A painting robot ends in a plain tool flange, while its atomizer is held by a large ring nut. This piece joins the two.

- Datum: the tool flange's front face; toward the atomizer is positive.
- The flange is 128 mm across with a 70 mm bore. It has six M6 threads on a 110 mm circle, the first at 30°, and a 6 mm dowel hole on the same circle at 0°.
- The atomizer's flat back needs a seat at 24 mm. Its nut has an M150 x 2 thread and reaches back to 2 mm.
- A dowel hole in the atomizer's back, 55 mm off the axis at 0°, sets its angle.
- Hoses need a 70 mm way through.
- The load is 15 kg, 240 mm in front of the datum.
- The atomizer is changed often; the adapter stays on. 400 a year.

Everything here is round, so it is turned from 6061-T6, then drilled and reamed.

A rim reaches 3 mm back over the flange's 128 mm edge and centres the piece there, which keeps the screws free of that job. Behind the thread the diameter drops to 138 mm, so the nut runs past the last turn without binding. The thread takes the remaining 20 mm, about eight full turns between its chamfers.

The atomizer seats on the front face, so no screw head may stand out. Six counterbores, 14 mm deep, sink the M6 heads and leave 10 mm of metal under them. The load's moment is 15 x 9.81 x 0.24 = 35 Nm, which adds 35 / (3 x 0.055) = 212 N to the worst screw.

One 6 mm hole goes right through at 0°. A single long dowel in it sets flange, adapter and atomizer to the same angle, so the spray direction survives a change.

CAD program (CadQuery, mm):

```python
"""Atomizer adapter."""

import cadquery as cq

LEAD = 0.5
CLEAR = {3: 3.4, 4: 4.5, 5: 5.5, 6: 6.6, 8: 9, 10: 11, 12: 13.5, 20: 22}

WRIST_BORE_R = 35
TOOL_FLANGE_R = 64
TOOL_BOLT_R = 55
ADAPTER_R = 75
ADAPTER_T = 24

ADAPTER_PROFILE = [
    (WRIST_BORE_R, 0),
    (TOOL_FLANGE_R, 0),
    (TOOL_FLANGE_R, -3 + LEAD),
    (TOOL_FLANGE_R + LEAD, -3),
    (ADAPTER_R - 6 - LEAD, -3),
    (ADAPTER_R - 6, -3 + LEAD),
    (ADAPTER_R - 6, 4),
    (ADAPTER_R - 1.5, 4),
    (ADAPTER_R, 4 + 1.5),
    (ADAPTER_R, ADAPTER_T - 1.5),
    (ADAPTER_R - 1.5, ADAPTER_T),
    (WRIST_BORE_R + LEAD, ADAPTER_T),
    (WRIST_BORE_R, ADAPTER_T - LEAD),
]

result = (
    cq.Workplane("XZ")
    .polyline(ADAPTER_PROFILE)
    .close()
    .revolve(360, (0, 0, 0), (0, 1, 0))
    # heads and screws
    .faces(">Z")
    .workplane(origin=(0, 0, 0))
    .polarArray(TOOL_BOLT_R, 30, 360, 6)
    .cboreHole(CLEAR[6], 11, 14)
    # dowel
    .faces(">Z")
    .workplane(origin=(0, 0, 0))
    .pushPoints([(TOOL_BOLT_R, 0)])
    .hole(6)
)
```
